We need a carrier for one drive motor and one end of the cross shaft that lifts the robot's rear wheels. 120 a year, the same piece for both sides.

Datum is the motor axis: x forward, z up, depth measured outward from the robot's middle plane. The motor's face is at depth 82, with a 50 mm pilot 3 mm high and M5 threads on a 76 mm circle at 45 degrees. The frame rail's inner face is at 120, with 5.5 mm holes at x/z -56/±32 and 88/±32, and 5 mm dowel holes at -56/0 and 88/0.

A gear on the motor axis has a 57.5 mm hub from depth 86 and 93 mm teeth from 102.5 to 118.5. It should rest in mesh before its shaft arrives; that shaft runs in bearings held by the rail. Its 33 mm pinion turns at x = 60, beside a 35 x 11 bearing whose inner end is at 83.5.

The bearing takes 3.6 kN, the motor 20 N m. Clean and dry.

The rail carries the gear's shaft, and the bearing seat must stay 60 mm from that axis under load, so it belongs in a rigid piece dowelled to the rail. The same piece seats the motor, which saves a second bracket. I mill it from solid 6061, from both sides; at this volume a casting would still need the same bores machined.

It is a bridge. Two feet, 12 mm thick, stand on the rail at either side of the gear, the rear one 3.5 mm from its teeth. Each foot has two M5 threads 12 mm deep and a pressed dowel, which sets the position.

The web is 8 mm thick at the motor and 12.5 mm round the cross bearing. That seats the outer ring over its full 11 mm: 3,600 / (35 x 11) = 9.4 MPa. A 1.5 mm lip with a 28 mm hole stops the ring and lets the shaft through.

A 58 mm recess from depth 85.5 holds the gear's hub with 0.5 mm of play, so the gear waits in mesh until its shaft slides in. Once running, it doesn't touch.

The part in OpenSCAD (millimetres):

```openscad
/*
Gear case. A bridge over the pivot gear that carries a middle motor and one end of the cross shaft.

X points forward. Z is the brief's depth, with 0 on the robot's middle plane; names that end in _Y are such depths.
Y runs along the brief's z, and the part is alike above and below the motor axis.
*/

$fn = 96;
eps = 0.01;

PRESS = 0.01;
DOWEL_PRESS = 0.025;  // twice a reamed hole's tolerance
CLEAR_M5 = 5.5;
PITCH_M5 = 0.8;
TAP_DRILL_M5 = 4.2;
TAP_ROOM = 4;  // the drill goes so many pitches deeper than the thread
EDGE_THREAD = 12;
MOTOR_PILOT = 50;
MOTOR_SCREW_R = 38;
MODULE = 1.5;
PIVOT_TEETH = 60;
PINION_TEETH = 20;
CROSS_X = MODULE * (PIVOT_TEETH + PINION_TEETH) / 2;
GEAR_NEST_D = 58;
GEAR_NEST_Y = 85.5;
CROSS_BEARING_OD = 35;
CROSS_BEARING_W = 11;
CROSS_BEARING_Y = 83.5;
PLATE = 8;
RAIL_Y = 120;
CASE_Y = 82;
CASE_FOOT_X = [-56, 88];
CASE_FOOT_W = 12;
CASE_H = 92;
CASE_SCREW = 32;
CROSS_HOLE = 28;
// the web is thicker here, and seats the cross bearing over its whole width
CASE_PAD_X = CROSS_X - 22;
CASE_PAD_Y = CROSS_BEARING_Y + CROSS_BEARING_W;

MOTOR_SCREWS = [for (a = [45:90:315]) MOTOR_SCREW_R * [cos(a), sin(a)]];
CASE_SCREWS = [for (x = CASE_FOOT_X, s = [-1, 1]) [x, s * CASE_SCREW]];
CASE_DOWELS = [for (x = CASE_FOOT_X) [x, 0]];

module bore(d, z0, z1, places = [[0, 0]]) {
    for (p = places)
        translate([p[0], p[1], z0])
            cylinder(d = d, h = z1 - z0);
}

module blind_thread_m5(mouth, end, places) {
    bore(5, end, mouth + eps, places);
    bore(TAP_DRILL_M5, end - TAP_ROOM * PITCH_M5, mouth + eps, places);
}

module bridge() {
    x0 = CASE_FOOT_X[0] - CASE_FOOT_W / 2;
    x1 = CASE_FOOT_X[0] + CASE_FOOT_W / 2;
    x2 = CASE_FOOT_X[1] - CASE_FOOT_W / 2;
    x3 = CASE_FOOT_X[1] + CASE_FOOT_W / 2;

    rotate([90, 0, 0])
        linear_extrude(CASE_H, center = true)
            polygon([
                [x0, CASE_Y],
                [x3, CASE_Y],
                [x3, RAIL_Y],
                [x2, RAIL_Y],
                [x2, CASE_PAD_Y],
                [CASE_PAD_X, CASE_PAD_Y],
                [CASE_PAD_X, CASE_Y + PLATE],
                [x1, CASE_Y + PLATE],
                [x1, RAIL_Y],
                [x0, RAIL_Y]
            ]);
}

difference() {
    bridge();
    bore(MOTOR_PILOT, CASE_Y - eps, RAIL_Y);
    bore(GEAR_NEST_D, GEAR_NEST_Y, RAIL_Y);
    bore(CLEAR_M5, CASE_Y - eps, RAIL_Y, MOTOR_SCREWS);
    bore(CROSS_BEARING_OD - PRESS, CROSS_BEARING_Y, RAIL_Y, [[CROSS_X, 0]]);
    bore(CROSS_HOLE, CASE_Y - eps, RAIL_Y, [[CROSS_X, 0]]);
    blind_thread_m5(RAIL_Y, RAIL_Y - EDGE_THREAD, CASE_SCREWS);
    bore(5 - DOWEL_PRESS, RAIL_Y - 9, RAIL_Y + eps, CASE_DOWELS);
}
```
